Design the mount for a proximity module that warns a small robot of a table edge. The module must look forward and 20 degrees down from the front of the deck.

Datum: the deck's top face at its front edge, on the centre line.
- The deck has a 3.2 mm hole 17.3 mm to the right and 5 mm back.
- The module's board is 21.6 x 9 x 1.2 mm, with one 2.2 mm hole near its end. Its lens block stands 7.5 mm proud and is centred 9.3 mm to the side of that hole.
- A servo hangs overhead, 10.6 mm above the deck, from 1 mm ahead of the edge backwards.

The lens block usually meets a wall first. Take 53 N pushing back on it, about 5 mm above the deck. One is needed each year.

The wall sets the thickness. With 53 N about 4.4 mm above the middle of the foot, the bend carries 235 N·mm. In 1.5 mm sheet 8 mm wide that is 78 MPa; in 1 mm, with a slightly longer lever, it would be about 185, close to the yield of 5052 aluminium before any twist. The lens block sits 9.3 mm to one side, so there is a twist as well: 53 x 9.3 = 493 N·mm, of which 463 runs along the leaning leg. Where the leg leaves the bend that is about 88 MPa in shear; with 52 MPa of bending there, it makes about 160 MPa in all. The typical yield of 5052-H32 is 193, so little is left in hand, and sheet at the low end of its grade may take a set. The twist also tries to turn the foot on its one screw, where only friction holds it, and the collision still has to be tried.

The part is laser-cut and bent by 70 degrees, not 90, so the leg leans forward and the module on its front face looks 20 degrees down.

The foot is 11.5 mm long with its 3.2 mm hole 7 mm from the corner. That brings the corner 2 mm ahead of the deck, so the module hangs free of the edge. The leg is 9 mm long with a 2.2 mm hole at 5.2 mm, and its top stays 1.6 mm below the servo's underside. Free corners have a 2.5 mm radius.

The model, in CadQuery:

```python
"""Edge bracket.

x runs to the robot's left, y back and z up. The origin is the middle of the outside corner, on the deck's top face,
17.3 mm to the right of the brief's datum and 2 mm ahead of it.
"""

import math
import cadquery as cq

M3_HOLE, M2_HOLE = 3.2, 2.2
BEND_R = 1
ANGLE_R = 2.5  # free corners
EDGE_TILT, EDGE_FOOT, EDGE_FOOT_HOLE, EDGE_LEG, EDGE_LEG_HOLE = 20, 11.5, 7, 9, 5.2
EDGE_W, EDGE_T = 8, 1.5  # it meets a wall first


def bend_start(thick, bend=90):
    """How far from the outside corner the flat ends."""
    return (BEND_R + 1) * thick * math.tan(math.radians(bend / 2))


def angle_bracket(width, foot, leg, thick, corner, foot_holes, leg_holes, bend=90):
    """The outside corner lies along x, and the foot follows toward +y.

    Holes are (x, distance from the corner, diameter).
    """
    s, c = math.sin(math.radians(bend)), math.cos(math.radians(bend))
    start = bend_start(thick, bend)
    lean = cq.Plane(origin=(0, 0, 0), xDir=(1, 0, 0), normal=(0, -s, -c))

    def on_leg(along, depth):
        return (-along * c + depth * s, along * s + depth * c)

    bracket = (
        cq.Workplane("YZ")
        .moveTo(foot, 0)
        .lineTo(start, 0)
        .tangentArcPoint(on_leg(start, 0), relative=False)
        .lineTo(*on_leg(leg, 0))
        .lineTo(*on_leg(leg, thick))
        .lineTo(*on_leg(start, thick))
        .tangentArcPoint((start, thick), relative=False)
        .lineTo(foot, thick)
        .close()
        .extrude(width / 2, both=True)
    )
    bracket = bracket.edges("|Z").fillet(corner)
    bracket = bracket.edges(cq.selectors.ParallelDirSelector(cq.Vector(0, s, c))).fillet(corner)

    for x, y, d in foot_holes:
        bracket = bracket.cut(cq.Workplane("XY").center(x, y).circle(d / 2).extrude(thick))
    for x, y, d in leg_holes:
        bracket = bracket.cut(cq.Workplane(lean).center(x, y).circle(d / 2).extrude(-thick))
    return bracket


EDGE_BRACKET = dict(width=EDGE_W, foot=EDGE_FOOT, leg=EDGE_LEG, thick=EDGE_T, corner=ANGLE_R, bend=90 - EDGE_TILT,
                    foot_holes=[(0, EDGE_FOOT_HOLE, M3_HOLE)], leg_holes=[(0, EDGE_LEG_HOLE, M2_HOLE)])

result = angle_bracket(**EDGE_BRACKET)
```
